This shaft carries and turns the drive drum of a small belt conveyor. All positions count along the axis from the drum's middle.

- Drum: two end discs, 14 mm thick with a 26 mm H7 bore, are pressed on. Their inner faces lie at 50 mm front and rear. The front disc is located by the shaft, the rear one by the drum's shell.
- Bearings: self-aligning 2204 (20 × 47 × 18 mm), inner faces at 72 mm on both sides. Both inner rings turn with the shaft and must stay in place.
- Sprocket: at the front, bore 20 mm, from 100.4 to 128.4 mm, key 6 × 6 × 20 mm. Two M6 set screws in its hub keep it in place along the shaft. The chain runs at 103 mm on a pitch radius of 26 mm.
- Loads: 1,200 N from the belt, 15 N m from the chain, at 107 rpm.
- Room: a closed cover at 96 mm at the rear, a guard at 131 mm at the front.
- We build 100 a year, for a dry, dusty workshop.

Everything on this shaft is round except the key, so it is turned from S355 and the keyway is milled afterwards. It is 222 mm long, 128 to the front and 94 to the rear.

A 30 mm collar in the middle stops the front disc at 50 mm. At the rear it ends at 49 mm. The shell places that disc, and 1 mm of clearance keeps the two stops from fighting.

The disc seats are 26.04 mm, for a press fit. They end at 72 mm as shoulders for the bearings. The bearing seats are 20.01 mm, with a circlip groove behind each. Beyond the grooves the shaft is 19.98 mm, so a bearing slides freely until it reaches its seat.

The chain pulls with 15 / 0.026 = 580 N, 22 mm outside the front bearing's middle. That bends the 20 mm section with 12.7 N m, or 16 MPa. The key's flank sees about 1,500 / (14 × 2.5) = 43 MPa. Both are low for S355.

The shaft is zinc plated with its seats masked.

The part in FreeCAD (millimetres):

```python
"""Drive shaft."""

import math
import FreeCAD as App
import Part
from FreeCAD import Vector

SIDES = (-1, 1)  # rear, front: z runs from the drum's middle toward the front
DRIVE_BEARING = (20, 47, 18, 26.3, 1)  # 2204, self-aligning: bore, outside, width, inner ring, edge
SHAFT_CLIP = (19, 1.3, 1.2)  # DIN 471 20: groove diameter, groove width, ring thickness
KEY_W = 6
KEY_L = 20
KEY_DEPTH = 3.5
SHAFT_TIGHT = 0.01
SLIDING = 0.02
EDGE = 0.5
CORNER_R = 0.4
SHAFT_CENTRE = 5
CENTRE_ANGLE = 60
SHELL_STEP = 50
DISC_BORE = 26
DISC_TIGHT = 0.04
HUB_LEAD = 1.5
SHAFT_D, SHAFT_SHOULDER, SHAFT_FRONT, SHAFT_REAR, SHAFT_LEAD, DRUM_KEY_AT = 30, 72, 128, 94, 1, 114
REAR_FLOAT = 1  # the drum is located at the front; its rear disc stays this far clear of the collar
OUTPUT_D = 20


def turned(*points):
    """The half section of a turned piece about z, from (radius, z) points; a third number rounds that square corner."""
    corners = [Vector(point[0], 0, point[1]) for point in points]
    edges = []
    start = corners[0]
    for i in range(1, len(points)):
        corner = corners[i]
        if len(points[i]) == 3:
            radius = points[i][2]
            back = (corners[i - 1] - corner).normalize() * radius
            ahead = (corners[(i + 1) % len(corners)] - corner).normalize() * radius
            middle = corner + (back + ahead) * (1 - math.sqrt(0.5))
            edges.append(Part.LineSegment(start, corner + back).toShape())
            edges.append(Part.Arc(corner + back, middle, corner + ahead).toShape())
            start = corner + ahead
        else:
            edges.append(Part.LineSegment(start, corner).toShape())
            start = corner
    edges.append(Part.LineSegment(start, corners[0]).toShape())
    return Part.Face(Part.Wire(edges))


def other_end(points):
    return [(r, -z, *radius) for r, z, *radius in points]


def centre_depth(d):
    return d / 2 / math.tan(math.radians(CENTRE_ANGLE / 2))


def centre_hole(d, z):
    """In the lower end of a half section."""
    return [(0, z + centre_depth(d)), (d / 2, z)]


def keyway(z):
    """The floor of a DIN 6885 keyway in a shaft of 20."""
    x = OUTPUT_D / 2 - KEY_DEPTH
    r = KEY_W / 2
    low, high = z - KEY_L / 2, z + KEY_L / 2
    return Part.Face(Part.Wire([
        Part.LineSegment(Vector(x, r, low + r), Vector(x, r, high - r)).toShape(),
        Part.Arc(Vector(x, r, high - r), Vector(x, 0, high), Vector(x, -r, high - r)).toShape(),
        Part.LineSegment(Vector(x, -r, high - r), Vector(x, -r, low + r)).toShape(),
        Part.Arc(Vector(x, -r, low + r), Vector(x, 0, low), Vector(x, r, low + r)).toShape(),
    ]))


def rim(d, z, edge=EDGE):
    """The chamfered upper end of a round."""
    return [(d / 2 - edge, z), (d / 2, z - edge)]


def lead_in(d, z):
    """The upper end of a round that is pressed into a bore."""
    return [(d / 2 - EDGE, z), (d / 2, z - HUB_LEAD)]


DISC_SEAT_D = DISC_BORE + DISC_TIGHT


def circlip_grooves(front, rear):
    """DIN 471, by their inner flanks."""
    grooves = []
    for k, z in zip(SIDES, (rear, front)):
        base = Vector(0, 0, k * (z + SHAFT_CLIP[1] / 2) - SHAFT_CLIP[1] / 2)
        outside = Part.makeCylinder(SHAFT_D, SHAFT_CLIP[1], base)
        grooves.append(outside.cut(Part.makeCylinder(SHAFT_CLIP[0] / 2, SHAFT_CLIP[1], base)))
    return grooves


SHAFT_END_D, SHAFT_SEAT_D, SHAFT_GROOVE = DRIVE_BEARING[0] - SLIDING, DRIVE_BEARING[0] + SHAFT_TIGHT, SHAFT_SHOULDER + DRIVE_BEARING[2]


def drive_journal(end, collar):
    """From the shaft's end: shaft seat 2204, onto which the bearing slides as far as the circlip's groove, then the disc's seat."""
    return [*rim(SHAFT_END_D, end, SHAFT_LEAD), (SHAFT_END_D / 2, SHAFT_GROOVE + SHAFT_CLIP[1]), (SHAFT_SEAT_D / 2, SHAFT_GROOVE),
            (SHAFT_SEAT_D / 2, SHAFT_SHOULDER, CORNER_R), *lead_in(DISC_SEAT_D, SHAFT_SHOULDER), (DISC_SEAT_D / 2, collar, CORNER_R),
            *rim(SHAFT_D, collar)]


FRONT_JOURNAL = drive_journal(SHAFT_FRONT, SHELL_STEP)
REAR_JOURNAL = other_end(drive_journal(SHAFT_REAR, SHELL_STEP - REAR_FLOAT))

section = turned(*centre_hole(SHAFT_CENTRE, -SHAFT_REAR), *REAR_JOURNAL, *reversed(FRONT_JOURNAL), (0, SHAFT_FRONT))
shaft = section.revolve(Vector(0, 0, 0), Vector(0, 0, 1), 360)
for groove in circlip_grooves(SHAFT_GROOVE, SHAFT_GROOVE):
    shaft = shaft.cut(groove)
shaft = shaft.cut(keyway(DRUM_KEY_AT).extrude(Vector(KEY_W, 0, 0)))

result = shaft.removeSplitter()
Part.show(result)
```
